- Presses the end of a flat spring against its seat, so that the spring bends from a sharp, steady line.
- Spring: 30 mm wide, 1 or 1.5 mm thick; between it and the larger seat lies a spacer, 30 x 11 mm and 1 mm thick, whose edge sets the bending line.
- Two M4 x 12 hexagon screws, 18 mm apart and centred on the spacer; heads 8.1 mm across the corners. The seat's threads are 9 mm deep.
- The spring swings at 100 Hz for years, and is changed now and then for tuning.
- 800 a year, for all eight spring ends of a feeder.

Screw heads alone would press the spring in two spots and let it lift between them. A plate over the whole 30 x 11 mm spacer carries the pressure out to the edge where bending starts.

At 3 mm it is twice as thick as the heavier spring and so eight times as stiff for the same width. It also suits the screw: plate, 1.5 mm spring and spacer take 5.5 mm, which leaves 6.5 mm in the thread. With the 1 mm spring it is 7 mm, still short of the thread's end.

The 4.5 mm holes leave 3.25 mm to each long edge, and the heads stay inside the outline. Mild steel S235 is enough, as the plate itself hardly bends. At 800 a year these are nested on one laser-cut sheet and zinc plated.

The part in OpenSCAD (millimetres):

```openscad
// Inline clamp plate.

$fn = 96;

STRIP_LEAF_W = 30;
STRIP_LEAF_GRIP = 11;
STRIP_LEAF_Y = 9;
STRIP_CLAMP_T = 3;
width = STRIP_LEAF_W;
length = STRIP_LEAF_GRIP;
thickness = STRIP_CLAMP_T;
holes = [[-STRIP_LEAF_Y, 0], [STRIP_LEAF_Y, 0]];
hole_d = 4.5;
corner_r = 1;

module rounded_rectangle(size, r) {
    offset(r) offset(delta = -r) square(size, center = true);
}

linear_extrude(thickness)
    difference() {
        rounded_rectangle([width, length], corner_r);
        for (p = holes)
            translate(p) circle(d = hole_d);
    }
```
